- The common contact for twelve keys: each key bends its own wire down on to this piece. Four in an instrument, 4,000 a year.
- Measured from the board's top face and the middle of its length:
  - twelve 0.4 mm wires cross at 13.7 mm pitch, the outer ones at ±75.35 mm;
  - the contact line must be 8.45 mm high;
  - three plastic forks, at 0 and ±41.1 mm, support it from below at 6.45 mm, in grooves 2.2 mm wide;
  - the board is 1.6 mm thick, ends at ±81.7 mm and will be drilled to suit.
- Each wire presses with about 0.1 N; all twelve may be down at once.
- Currents are tiny at 12 V, and the contact must work for years without cleaning.

Supports at 6.45 mm and contact at 8.45 mm leave room for a 2 mm round rod. Brass C260 bends and solders easily, and 3 µm of silver keeps the contact good at tiny currents and light pressure.

The rod is bent into a long staple, so its own legs are both fixing and connection. They stand at ±78.85 mm. With bends of 2.5 mm radius the straight part reaches ±76.35 mm, 1 mm past the outermost wires, so every wire meets it at the same height. The legs pass through the board and stand out 1 mm below for soldering.

Stiffness is ample: the three wires between two forks press with about 0.3 N, which bends a 41 mm span by less than 0.01 mm. The forks set the height, so the leg length needs no accuracy, and a wire bender makes the piece in two bends.

The model, in CadQuery:

```python
"""Bus rod."""

import cadquery as cq

PITCH = 13.7
PCB = 1.6
WIRE_D = 0.4
WIRE_H = 10.4
LEG = PCB + 1
ROD_D = 2
ROD_R = 2.5
CONTACT_GAP = 1.75
ROD_H = WIRE_H - WIRE_D / 2 - CONTACT_GAP - ROD_D / 2
ROD_END = 3.5
ROD_HALF = 5.5 * PITCH + ROD_END

path = (
    cq.Workplane("XZ")
    .moveTo(-ROD_HALF, -LEG)
    .lineTo(-ROD_HALF, ROD_H - ROD_R)
    .tangentArcPoint((-ROD_HALF + ROD_R, ROD_H), relative=False)
    .lineTo(ROD_HALF - ROD_R, ROD_H)
    .tangentArcPoint((ROD_HALF, ROD_H - ROD_R), relative=False)
    .lineTo(ROD_HALF, -LEG)
)

result = (
    cq.Workplane("XY", origin=(-ROD_HALF, 0, -LEG))
    .circle(ROD_D / 2)
    .sweep(path)
)
```
